The cap on a cleaning robot's tower, which also holds its emergency stop. People slap that button hard. 4,000 a year.

Datum: the stop's axis on the top face of a steel mast plate; y forward, z up.
- The plate spans x ±65, y −31 to 23, with a 34 mm hole on the axis and M4 threads at x ±31.
- Stop switch: 22 mm mounting to IEC 60947-5-1, bezel 50 mm, red head 40 mm across and 31 mm high over its seat. The head must stand at least 5 mm proud of everything near it.
- Two carrying rails, 32 mm wide at y −17, come in from the sides at z 0 to 24 and end at x ±44.
- The tower's rim is at z 19, with a 3 mm wall. Outline corners: x ±93, y −67; x ±73, y 10; x ±66, y 90; front bowed at 600 mm radius. Its back is open down to the top cover, whose slope crosses it at z −45; above z −18 its side walls end at y −63.5, to make room for a rear wall on the cap.
- The folded handle rests on two soft pads at x ±66, y −56, each with a 16 × 4 mm peg. The pads' tops are at z 29.5. The handle's bar, 28 mm thick, lies behind the cap at y −84, with its top at z 32.5.

A slap on the button should go into steel. The switch therefore sits on a raised seat in the floor of a well that rests directly on the mast plate, and two M4 screws beside it hold the whole cap. The floor is 4 mm thick, and the seat, as wide as the bezel, rises 3 mm above it. A recess under the seat, 38 mm across and 2 mm deep, takes the switch's nut. It leaves 5 mm to grip, where 22 mm switches commonly take up to 6. Round the recess, a ring 6 mm wide stays 7 mm thick and carries the slap into the plate; it cools last, and may sink a little where bezel and plate hide it. The 5 mm bridge the recess (5/4)³ × (34/38)² = 1.6 times as stiffly as a flat 4 mm floor would bridge the plate's 34 mm hole.

The well is 80 mm across at the top, which leaves 20 mm round the red head for fingers. The head ends 4 + 3 + 31 = 38 mm above the plate. The cap's top is at 27 mm, just enough to cover the rails with a 2.5 mm skin, so the head stands 11 mm proud of it.

The folded handle sets the seat's height. The bar's top is at 32.5 mm, so from a flat floor the head would stand only 2.5 mm above it, not 5; the button travels 4 mm, and a flat hand could meet the bar before the button is down. On the seat the head stands 5.5 mm above the bar, and still 1.5 mm when it is down. The switch's 13 mm thread takes the 5 mm of plastic and its 3 mm nut.

It is moulded in PC-ABS. Four short ribs reach 3 mm into the tower's rim and locate it without more screws. An apron 178 mm wide hangs down from the rear edge and closes the tower's open back, but for a slot of some 4 mm over the top cover. It thins from 3 to 1.8 mm for draft. Two slots in the top take the pads' pegs.

The model, in CadQuery:

```python
"""Crown: the tower's cap. The origin is on the floor under the robot; the brief's datum lies at (0, 45, 618), with the same axes."""

import math
import cadquery as cq

SIDES = (-1, 1)  # left, right
WALL = 3
TOWER_TOP = 637
CROWN_TOP = 645
TOWER_HEAD = [(93, -22, 0), (73, 55, 90), (66, 135, 22)]
FRONT_RADIUS = 600
STOP_Y, WELL_D, WELL_Z = 45, 80, 622
STOP_SEAT, NUT_RECESS = (50, 3), (38, 2)  # the seat that lifts the stop's head over the folded handle, and the recess under it: diameter, height
RAIL_Y = 28
RAIL_Z = 630
RAIL_SECTION = (24, 32)


def plan(corners, front):
    """A symmetric outline from the corners of its right half, back to front; front is the radius of the crowned end."""
    right = [(x, y) for x, y, _ in corners]
    left = [(-x, y) for x, y in right]
    x, y = right[-1]
    outline = (
        cq.Workplane("XY")
        .polyline(left[:1] + right)
        .threePointArc((0, y + front - math.sqrt(front**2 - x**2)), left[-1])
        .polyline(left[-2:0:-1], includeCurrent=True)
        .close()
        .val()
    )
    face = cq.Face.makeFromWires(outline)
    for _, y, radius in corners:
        if radius:
            face = face.fillet2D(radius, [v for v in face.Vertices() if abs(v.Y - y) < 1e-4])
    return face.outerWire()


def stack(outline, levels):
    """A ruled loft through the outline at each (height, inset)."""
    sections = []
    for z, inset in levels:
        wire = outline.offset2D(-inset, "intersection")[0] if inset else outline
        sections.append(wire.moved(cq.Location((0, 0, z))))
    return cq.Workplane(obj=cq.Solid.makeLoft(sections, True))


def block(xs, ys, zs):
    return cq.Workplane("XY").box(
        xs[1] - xs[0], ys[1] - ys[0], zs[1] - zs[0], centered=False
    ).translate((xs[0], ys[0], zs[0]))


def spun(profile, z):
    """A (radius, height) profile revolved about the stop's axis, with its heights from z."""
    return (
        cq.Workplane("XZ", origin=(0, STOP_Y, z))
        .polyline(profile)
        .close()
        .revolve(360, (0, 0, 0), (0, 1, 0))
    )


MAST_Z = RAIL_Z - RAIL_SECTION[0] / 2

head = plan(TOWER_HEAD, FRONT_RADIUS)
part = stack(head, [(TOWER_TOP, 0), (CROWN_TOP - 2, 0.3), (CROWN_TOP, 2)])
part = part.cut(stack(head, [(TOWER_TOP - 1, 3.5), (CROWN_TOP - 2.5, 3.7)]))

# they locate the tower's head; the sketches are in (y, x), facing down
ribs = (
    cq.Workplane("YX", origin=(0, 0, CROWN_TOP))
    .pushPoints([(134, s * 35) for s in SIDES])
    .rect(12, 2.2)
    .extrude(12, taper=1)
    .pushPoints([(85, s * 68) for s in SIDES])
    .rect(2.2, 12)
    .extrude(12, taper=1)
    .intersect(stack(head, [(TOWER_TOP - 3, WALL + 1.2), (TOWER_TOP, WALL + 0.3), (CROWN_TOP - 2, WALL)]))
)
part = part.union(ribs)
part = part.cut(block((-110, 110), (RAIL_Y - 16.5, RAIL_Y + 16.5), (630, CROWN_TOP - 2.5)))

# the apron, just in front of the folded handle
apron = (
    cq.Workplane("YZ")
    .polyline([(-22, TOWER_TOP), (-21.4, 580), (-19.6, 580), (-19, TOWER_TOP)])
    .close()
    .extrude(89, both=True)
)
part = part.union(apron)

# the stop's well
height = CROWN_TOP - WELL_Z
floor = MAST_Z - WELL_Z
well = spun([(0, floor), (WELL_D / 2, floor), (WELL_D / 2 + 2.5, height - 1), (0, height - 1)], WELL_Z)
part = part.union(well.faces("<Z").edges().fillet(3))
hollow = spun([(0, 0), (WELL_D / 2 - 2.5, 0), (WELL_D / 2, height), (0, height)], WELL_Z)
part = part.cut(hollow.faces("<Z").edges().fillet(1.5))

seat_z = WELL_Z + STOP_SEAT[1]
part = part.union(spun([(0, -4), (STOP_SEAT[0] / 2 + 0.1, -4), (STOP_SEAT[0] / 2, 0), (0, 0)], seat_z))
part = part.cut(
    spun([(0, -1), (NUT_RECESS[0] / 2, -1), (NUT_RECESS[0] / 2 - 0.05, NUT_RECESS[1]), (0, NUT_RECESS[1])], MAST_Z)
)

# IEC 60947-5-1 mounting hole
part = part.cut(cq.Workplane("XY", origin=(0, STOP_Y, seat_z - 9)).circle(22.3 / 2).extrude(9.5))

# crown screws
part = part.cut(
    cq.Workplane("XY", origin=(0, STOP_Y, WELL_Z - 6))
    .pushPoints([(s * 31, 0) for s in SIDES])
    .circle(4.5 / 2)
    .extrude(6.5)
)

for s in SIDES:
    part = part.cut(block((s * 66 - 8, s * 66 + 8), (-13, -9), (CROWN_TOP - 4, CROWN_TOP)))

result = part
```
